Driven by a 14-tooth pinion of module 1.25, 20° pressure angle and +0.3 profile shift, this wheel turns the output shaft of a robot's gearbox at a reduction of 25:7. The axes are 40.05 mm apart, the shaft is a 12.7 mm hexagon, and the stalled torque is 62 N m. Measured along the shaft from a bearing's side face, the pinion's teeth span 1.2 to 13.7 mm and a circlip begins at 12.75 mm. Another large gear passes 7 mm from the shaft's axis from 14.7 mm on. The bearing's fixed outer ring begins at 24.6 mm diameter. It runs in grease, and 400 are made a year.

The reduction asks for 14 × 25 / 7 = 50 teeth. The pinion's shift of +0.3 is matched with −0.3, which keeps the centres at 40 mm plus 0.05 for running clearance.

At the 31.25 mm pitch radius 62 N m is 2.0 kN on the teeth. A 10.5 mm face with a form factor of 0.35 gives about 430 MPa at the root, so the wheel is hobbed in 42CrMo4 and hardened.

The face lies within the pinion's, with 2 mm to spare at the far end. It ends 3 mm short of the gear that passes by.

Hubs 1 mm long and 19 mm in diameter stand on both sides. One keeps the teeth off the bearing's outer ring and the other meets the circlip. The whole is 12.5 mm long, with about 0.2 mm of end play. The hexagon bore, 12.8 mm across flats, carries the torque without a key.

CAD program (CadQuery, mm):

```python
"""Output gear. z = 0 is the end of the hub at the bearing, drawn 0.2 mm off the bearing's side face; z runs away from the bearing."""

import math
import cadquery as cq

LEAD_IN = 0.3
MODULE = 1.25  # second stage: the nearest hob to 20 diametral pitch
PRESSURE_ANGLE, BACKLASH, SHIFT = 20, 0.08, 0.3
WHEEL_TEETH = 50
LARGE_HEX = 12.7
HEX_PLAY = 0.1
OUTPUT_FACE = 10.5
GEAR_HUB_H = 1
LARGE_HUB_D = 19
OUTPUT_GEAR = (WHEEL_TEETH, -SHIFT, OUTPUT_FACE, LARGE_HUB_D, 2, LARGE_HEX)


def polar(r, angle):
    return r * math.cos(math.radians(angle)), r * math.sin(math.radians(angle))


def gear_tip_r(teeth, shift, module=MODULE):
    return module * (teeth / 2 + 1 + shift)


def hexagon(across_flats):
    return cq.Workplane("XY").polygon(6, across_flats / math.cos(math.radians(30)))


def lead_in(bore, z, direction):
    """Countersink for one mouth of a bore along z."""
    return cq.Solid.makeCone(
        bore / 2 + LEAD_IN, bore / 2 - LEAD_IN, 2 * LEAD_IN, cq.Vector(0, 0, z), cq.Vector(0, 0, direction)
    )


def gear_outline(plane, teeth, shift, module, pressure_angle):
    """Involute teeth, one of them on +x."""
    pitch, pressure = module * teeth / 2, math.radians(pressure_angle)
    base, tip, root = pitch * math.cos(pressure), gear_tip_r(teeth, shift, module), pitch - module * (1.25 - shift)
    involute = lambda r: math.tan(math.acos(min(base / r, 1))) - math.acos(min(base / r, 1))
    thick = module * (math.pi / 2 + 2 * shift * math.tan(pressure)) - BACKLASH
    half = lambda r: math.degrees(thick / (2 * pitch) + involute(pitch) - involute(r))
    start, step = max(base, root), 360 / teeth
    middle = (start + tip) / 2

    outline = plane.moveTo(*polar(root, -half(root)))
    for k in range(teeth):
        angle = k * step
        if base > root:
            outline = outline.lineTo(*polar(base, angle - half(base)))
        outline = (
            outline
            .threePointArc(polar(middle, angle - half(middle)), polar(tip, angle - half(tip)))
            .threePointArc(polar(tip, angle), polar(tip, angle + half(tip)))
            .threePointArc(polar(middle, angle + half(middle)), polar(start, angle + half(start)))
        )
        if base > root:
            outline = outline.lineTo(*polar(root, angle + half(base)))
        outline = outline.threePointArc(polar(root, angle + step / 2), polar(root, angle + step - half(root)))
    return outline.close()


def gear(teeth, shift, face, hub_d, hubs, bore, module=MODULE, pressure_angle=PRESSURE_ANGLE):
    height = face + hubs * GEAR_HUB_H
    plane = cq.Workplane("XY").workplane(offset=GEAR_HUB_H)
    return (
        gear_outline(plane, teeth, shift, module, pressure_angle)
        .extrude(face)
        .union(cq.Workplane("XY").circle(hub_d / 2).extrude(height))
        .cut(hexagon(bore + HEX_PLAY).extrude(height))
        .cut(cq.Workplane(obj=lead_in(bore, 0, 1)))
        .cut(cq.Workplane(obj=lead_in(bore, height, -1)))
    )


result = gear(*OUTPUT_GEAR)
```
